The last piece of a robot arm, between the wrist's reducer and whatever the customer mounts. The datum is the tool face and its axis.

- Tool side, to ISO 9409-1-50-4-M6: four M6 threads on a 50 mm circle, a 31.5 mm centring bore and a 6 mm dowel on the same circle.
- Reducer side: a 98 mm face with twelve M6 threads on a 75 mm circle, and a raised centre 62 mm across and 3 mm high. One of its threads lies at the same angle as each tool thread.
- Screws to the reducer go in from the tool side, and nothing may stand above the face.
- A 4 mm gauge pin enters the rim opposite the dowel, 9 mm behind the face, to set the axis's zero.
- Load: 20 kg, with up to 300 N m of tilting and 280 N m of twist.
- As short as possible, under 120 mm across. 30 a year.

Tools are changed often, so the threads and the bore must last: C45 steel, turned, then drilled, tapped and reamed.

The thickness is 18 mm. Screws to the reducer are sunk 7 mm, which puts their 6 mm heads below the face and leaves them 11 mm to clamp. A recess in the back, 62 mm wide and 3.5 mm deep, fits over the reducer's raised centre. The tool threads open into it and are 14.5 mm deep. When 300 N m tilts the tool straight away from one screw, that screw pulls 300 / 0.05 = 6 kN, modest for an M6.

Tool threads and sunk heads share an angle, but their circles are 12.5 mm apart, which leaves 4 mm of wall. The centring bore is 6 mm deep. The outside is 104 mm, slightly over the reducer's face, and a 4 mm hole in the rim takes the gauge.

CAD program (CadQuery, mm):

```python
"""Tool flange."""

import cadquery as cq

CLEARANCE = {6: 6.6}
COUNTERBORE = {6: 11}
LEAD_IN = 0.8

ZERO_PIN = 4
ZERO_DEPTH = 6

PILOT = (62, 3)  # diameter, height
OUT_SCREWS = (12, 75, 6)  # count, circle, size

TOOL_D, TOOL_T = 104, 18
TOOL_BORE, TOOL_CIRCLE, TOOL_DOWEL, TOOL_DOWEL_DEPTH = 31.5, 50, (6, 12), 8  # ISO 9409-1-50-4-M6


def tool_flange_outline():
    r, (d, h), c = TOOL_D / 2, PILOT, LEAD_IN
    return [(0, 6), (TOOL_BORE / 2, 6), (TOOL_BORE / 2, c), (TOOL_BORE / 2 + c, 0), (r - c, 0), (r, c), (r, TOOL_T - c), (r - c, TOOL_T),
            (d / 2 + c, TOOL_T), (d / 2, TOOL_T - c), (d / 2, TOOL_T - h - 0.5), (0, TOOL_T - h - 0.5)]


count, circle, size = OUT_SCREWS

flange = cq.Workplane("XZ").polyline(tool_flange_outline()).close().revolve(360, (0, 0, 0), (0, 1, 0))

# clearance holes, with their counterbores
flange = (
    flange.faces("<Z").workplane(origin=(0, 0, 0))
    .polarArray(circle / 2, 0, 360, count)
    .cboreHole(CLEARANCE[size], COUNTERBORE[size], 7)
)

# tapped holes
flange = (
    flange.faces("<Z").workplane(origin=(0, 0, 0))
    .polarArray(TOOL_CIRCLE / 2, 45, 360, 4)
    .hole(6)
)

# dowel hole
flange = flange.cut(
    cq.Workplane("XY", origin=(TOOL_CIRCLE / 2, 0, -1))
    .circle(TOOL_DOWEL[0] / 2)
    .extrude(TOOL_DOWEL_DEPTH + 1)
)

# zero hole
flange = flange.cut(
    cq.Workplane("YZ", origin=(-TOOL_D / 2 - 1, 0, TOOL_T / 2))
    .circle(ZERO_PIN / 2)
    .extrude(ZERO_DEPTH + 1)
)

result = flange
```
